Two gas struts carry the lid of our tape expander, and each needs a lower anchor on the deck. One design should fit left and right; that's 120 a year.

Datum: the deck's top face and the machine's middle, seen from the front. The strut turns about a crosswise axis 13 above the deck. Its pivot sleeve has a collar of 13 mm that bears on your part's outer face, 180 from the middle. An M6 screw through the sleeve reaches 9 mm past that face. The strut's own line lies 10.2 outside the face.

The strut pushes with 100 N. If someone pulls the open lid against its stop with 60 N at the handle, the strut pulls with 60 × 0.48 / (2 × 0.074) ≈ 195 N. It points rearward, 8 to 21 degrees above the deck.

Inward, the wafer seat's rim begins 148 from the middle. The shut lid is 31.5 above the deck. The part stays in view.

A plain block is enough: 20 mm wide, 36 long and 20 high, milled from 6061 and anodised black, as it is seen. It leaves 12 mm to the seat's rim and 11.5 under the lid.

An M6 thread crosses it 13 mm above the deck and gives the pivot screw its 9 mm of grip. The sleeve's collar reaches up to 13 + 6.5 = 19.5 mm, where the 0.5 chamfer begins, so 20 is the lowest block that supports it fully.

Two M5 screws hold the block from above, 21 mm apart along the strut. The pull acts 20 mm outside their line and twists the block with 195 × 0.020 ≈ 3.9 N m. Over 21 mm that is about 190 N across each screw, which is little for M5. The heads are sunk, and 2.8 mm of metal remain between each counterbore and the M6 thread.

The block is symmetrical and threaded right through, so it fits either side.

CAD program (CadQuery, mm):

```python
"""Deck block. The origin lies on the deck's top face under the block's middle, 170 from the machine's middle; x runs across the machine."""

import cadquery as cq

CLEAR = {3: 3.4, 4: 4.5, 5: 5.5, 6: 6.6, 8: 9}
COUNTERBORE = {3: 6.5, 4: 8, 5: 10, 6: 11, 8: 14.5}
SIDES = (-1, 1)
EDGE = 0.5  # the usual chamfer
DECK_BLOCK = (20, 36, 20)
DECK_BLOCK_PITCH = 21
DECK_PIVOT_H = 13


def sink(size):
    """Depth of the counterbore for a socket cap screw."""
    return size + 0.3


block = (
    cq.Workplane("XY")
    .box(*DECK_BLOCK, centered=(True, True, False))
    .faces(">Z")
    .edges()
    .chamfer(EDGE)
    .faces(">Z")
    .workplane(origin=(0, 0, 0))
    .pushPoints([(0, k * DECK_BLOCK_PITCH / 2) for k in SIDES])
    .cboreHole(CLEAR[5], COUNTERBORE[5], sink(5))
    .faces(">X")
    .workplane(origin=(0, 0, DECK_PIVOT_H))
    .hole(6)
)

result = block
```
